- Holds a laser mirror in its cell.
- Mirror: 25 mm in diameter. Its face is flush with the front of the cell, which is 44 mm square. A rubber ring behind the mirror, squeezed by 0.3 mm, presses it forward.
- Two M3 screws hold the part to the cell, at (-11.5, -11.5) and (11.5, 11.5) mm from the mirror's middle.
- Two adjusting screws stand in openings of the cell: one in a hole of 2.4 mm at (-17, -17), the other in a slot 2.4 mm wide, whose ends are centred on (15.5, -17) and (18.5, -17). Both should stay open.
- The beam is up to 11 mm wide, arrives at 45° and leaves at 45° to the other side. None of it may touch the part.
- Mirrors are taken out for cleaning.
- 180 a year.

Anything in front of a mirror at 45° shades the beam twice, on its way in and on its way out. So the keeper has to be thin. A flat ring of 0.5 mm stainless steel with a 23 mm bore leaves (23 - 2 × 0.5) × cos 45° = 15.6 mm for a beam of 11 mm, and still laps the mirror by 1 mm all round.

The outside is 42 mm. That puts the two 3.4 mm screw holes midway in the ring, with 3 mm of metal on either side, and stays 1.8 mm clear of the adjuster's hole and 0.8 mm clear of the slot. Laser cutting gives the whole shape in one pass, and tumbling takes the burr off the edge that lies on the mirror. Stainless steel needs no coating, which could flake in front of the mirror.

The model, in CadQuery:

```python
"""Mirror keeper."""

import cadquery as cq

CLEAR = {3: 3.4, 4: 4.5, 5: 5.5, 6: 6.6, 8: 9, 10: 11, 14: 15.5, 16: 18}
KEEPER_D, KEEPER_BORE, KEEPER_T = 42, 23, 0.5  # at 45 degrees it leaves 15.6 for a beam of 8 to 11
KEEPER_SCREWS = [(-11.5, -11.5), (11.5, 11.5)]


keeper = (
    cq.Workplane("XY")
    .circle(KEEPER_D / 2)
    .circle(KEEPER_BORE / 2)
    .pushPoints(KEEPER_SCREWS)
    .circle(CLEAR[3] / 2)
    .extrude(KEEPER_T)
)

result = keeper
```
